It closes a pump's mains terminal box from below, and comes off whenever the plant's cables are connected.

Datum: the pump's axis, with x toward the front of the box.

- The lid lies inside the box's walls. Their inner faces are at x = 283.5 and y = ±108.5.
- At the back it meets the pump's round skirt, 205.15 mm in radius.
- Four posts with M5 threads carry it, at x = 195 and 273, y = ±95. The screw heads are 9.5 mm across.
- It must drop in without filing, though the box is folded and welded.
- It must be earthed through its screws, and safe to handle.
- Indoor air, warm from the skirt.
- 200 a year.

Nothing presses on this lid, so a flat sheet is enough, with no folds to line up with the box. I make it from 1.5 mm stainless steel 304. Left bare, it earths through the screws without any paint to scrape off.

Laser cutting makes the outline and all four holes in one go, and needs no tool. The back edge is an arc that follows the skirt.

The edges stand 0.5 mm off the walls and off the skirt, which allows for the errors of folding and welding but keeps fingers and wires in their places. The holes are 6 mm for M5 screws, so the posts may be half a millimetre out, and the 9.5 mm heads still cover them well. Tumbling takes off the sharp edges.

CAD program (OpenSCAD, mm):

```openscad
// Box lid.

$fn = 96;

BORE = 400;
WALL = 3;
BODY_D = BORE + 2 * WALL;  // a wall that bears vacuum and welds
PLAY = 0.3;
SKIRT_T = 2;
SKIRT_BORE = BODY_D + PLAY;  // its seam is closed over the boiler plate's turned rim
SKIRT_D = SKIRT_BORE + 2 * SKIRT_T;
BOX_X = 285;
BOX_W = 220;
SHEET = 1.5;
EDGE_GAP = 0.5;
POSTS = [for (x = [195, 273], y = [-95, 95]) [x, y]];

lid_w = BOX_W - 2 * (SHEET + EDGE_GAP);

linear_extrude(SHEET)
    difference() {
        translate([0, -lid_w / 2])
            square([BOX_X - SHEET - EDGE_GAP, lid_w]);
        circle(SKIRT_D / 2 + EDGE_GAP, $fn = 720);
        for (p = POSTS)
            translate(p)
                circle(d = 6);
    }
```
